Each leg of a sled's lifting bridle is a stainless 316 pipe, 42.4 mm outside with a 3.2 mm wall. A 12 mm hole for plug welds goes through both its walls, 25 mm from the end and square to the bolt. This piece ends the pipe and bolts it to a lug. The M12 bolt's centre is on the pipe's axis, 50 mm beyond the pipe's end. The lug is 10 mm thick, has a 25 mm radius round the bolt, and lies flat against one side of this piece, 5 mm off the pipe's axis.

In a proof lift one leg may pull with 11.9 kN. Water must be able to get in and out of the pipe past this end, as the sled goes to 6,000 m. Eight a year.

A flat tongue cut by laser from 10 mm plate reaches the lug's face exactly when it is centred in the pipe. It is 316 like the pipe, so it can be welded in.

Round the 13 mm bolt hole the eye has a 25 mm radius, the same as the lug's. The neck is 50 mm wide and rests on the pipe's end. From there a tang, 34 mm wide and 50 long, goes into the 36 mm bore and is plug-welded through the pipe's wall. The open spaces beside it let the leg flood and drain. Its tip has 3 mm chamfers to find the bore.

The tang is the plate's weakest section. The pull gives 11,900 / 340 = 35 MPa there. The lug's middle lies 10 mm off centre; if lug and tongue share that equally, it adds 11,900 x 5 / 567 = 105 MPa of bending. Together that is 140, against a yield near 205. The bolt hole is drilled after cutting, for a clean bearing surface.

The plug welds are weaker than the tang, and the one pair that the pipe's hole allows is too weak. The pull shears two 12 mm welds with 11,900 / 226 = 53 MPa, and the same bending twists them with another 88. Together that is 141, against a yield in shear near 118. So the pipe's designer is asked for two such holes through both walls at each end, 13 and 37 mm from the end, in place of the one at 25. No leg is to be welded without them. The tang suits them: its straight edges reach 47 mm into the pipe, and the farther holes end at 43.

The pull shears four welds with 11,900 / 452 = 26 MPa. They resist the bending as a group, with a polar moment of 73,300 mm4 and their far edges 18 mm from its middle, so it adds 59,500 x 18 / 73,300 = 15. Together that is 41 MPa at most.

CAD program (FreeCAD, mm):

```python
"""Leg tongue."""

import math

import FreeCAD as App
import Part
from FreeCAD import Vector

LUG_T = 10
LUG_R = 25
TONGUE_NECK = 50
TANG_W = 34
TANG_L = 50  # backs two pairs of plug welds, 13 and 37 mm from the pipe's end
CLEARANCE = {3: 3.4, 4: 4.5, 5: 5.5, 6: 6.6, 8: 9, 10: 11, 12: 13}


def lug(height, base, r, hole, thickness):
    """An eye about the origin, which stands on a base that lies at y = -height."""
    reach, to_corner = math.hypot(base / 2, height), math.atan2(-height, base / 2)
    turn = to_corner + math.acos(r / reach)
    x, y = r * math.cos(turn), r * math.sin(turn)
    sides = Part.makePolygon([
        Vector(-x, y, 0),
        Vector(-base / 2, -height, 0),
        Vector(base / 2, -height, 0),
        Vector(x, y, 0),
    ])
    arc = Part.Arc(Vector(x, y, 0), Vector(0, r, 0), Vector(-x, y, 0)).toShape()
    eye = Part.Face(Part.Wire(sides.Edges + [arc])).extrude(Vector(0, 0, thickness))
    return eye.cut(Part.makeCylinder(hole / 2, thickness))


tongue = lug(TONGUE_NECK, 2 * LUG_R, LUG_R, CLEARANCE[12], LUG_T)

# The tang, with its end corners chamfered
chamfer = 3
end = -TONGUE_NECK - TANG_L
tang = Part.makePolygon([
    Vector(-TANG_W / 2, -TONGUE_NECK, 0),
    Vector(-TANG_W / 2, end + chamfer, 0),
    Vector(-TANG_W / 2 + chamfer, end, 0),
    Vector(TANG_W / 2 - chamfer, end, 0),
    Vector(TANG_W / 2, end + chamfer, 0),
    Vector(TANG_W / 2, -TONGUE_NECK, 0),
    Vector(-TANG_W / 2, -TONGUE_NECK, 0),
])
tongue = tongue.fuse(Part.Face(tang).extrude(Vector(0, 0, LUG_T))).removeSplitter()

result = tongue
Part.show(result)
```
